Setters tune a cylinder's end braking by throttling trapped air with a screw in the cover. Design that screw. Heights are from the edge of its seat, upwards along its axis.

- Seat: a 1.5 mm hole going down into a cross airway. The trapped air enters from the side, through a 1.5 mm hole centred 1.1 mm up.
- M3 x 0.5 thread from 1.1 to 4.9 mm.
- Plain 3.8 mm bore from 4.9 to 8.4 mm, then a 4.2 mm mouth to the surface at about 11.6 mm.
- A fixed 1 mm cross pin at 9.2 mm, its axis 1.6 mm to one side, goes in after the screw. It must keep the screw from coming out.
- An O-ring, 1.8 x 1.1 mm, seals the plain bore at every setting and holds the setting by friction.
- About two and a half turns from shut to open, by screwdriver.
- Air at 8 bar, tested at 12, pushes it outwards.
- 6,000 a year.

Free-cutting steel suits a 12.6 mm long part with three necks and an M3 thread. It is turned from bar, slotted and nickel plated.

The tip is a 3 mm cone from 2 mm down to 0.8 mm. Two and a half turns lift it 1.25 mm, which opens a ring of π x (0.75² - 0.5²) = 1.0 mm² in the 1.5 mm seat.

The O-ring's neck is 2 mm across, so a 1.1 mm cord sits in a 0.9 mm gap, squeezed by 18%. Air presses the ring against the 3.7 mm collar above it. The collar below is only 3 mm, so the ring slips over it at assembly.

Near the top a second 2 mm neck, 2.4 mm long, straddles the cross pin with 0.1 mm to spare. Its lower collar meets the pin at full opening, while the O-ring is still in the plain bore. A relief above the thread gives the threading tool room to run out.

The model, in OpenSCAD:

```openscad
// Cushion needle. The air presses its O-ring against the upper collar; the lower is small, so that the ring slips over it.
// The origin is the middle of its slotted top, with z upwards; when it is shut, the edge of the seat is at z = -10.85.

$fn = 96;
eps = 0.01;

NEEDLE_D = 3.7;
NEEDLE_SLOT = [0.8, 0.6];
NEEDLE_WAIST = [1, 3.4];
NEEDLE_GROOVE = [4, 5.5];
NEEDLE_RELIEF = [5.9, 6.8];
NEEDLE_ROOT_D = 2;
NEEDLE_THREAD_END = 9.3;
NEEDLE_CONE = 9.6;
NEEDLE_L = 12.6;
NEEDLE_TIP_D = 0.8;

head = NEEDLE_D / 2;
root = NEEDLE_ROOT_D / 2;
step = NEEDLE_GROOVE[0];

module outline() {
    difference() {
        polygon([
            [0, 0], [head, 0], [head, -step], [1.5, -step],
            [1.5, 0.5 - NEEDLE_THREAD_END], [root, -NEEDLE_THREAD_END],
            [root, -NEEDLE_CONE], [NEEDLE_TIP_D / 2, -NEEDLE_L], [0, -NEEDLE_L]
        ]);
        for (cut = [NEEDLE_WAIST, NEEDLE_GROOVE, NEEDLE_RELIEF])
            translate([root, -cut[1]])
                square([NEEDLE_D, cut[1] - cut[0]]);
    }
}

module needle() {
    difference() {
        rotate_extrude() outline();
        cube([NEEDLE_D + 2 * eps, NEEDLE_SLOT[0], 2 * NEEDLE_SLOT[1]], center = true);
    }
}

needle();
```
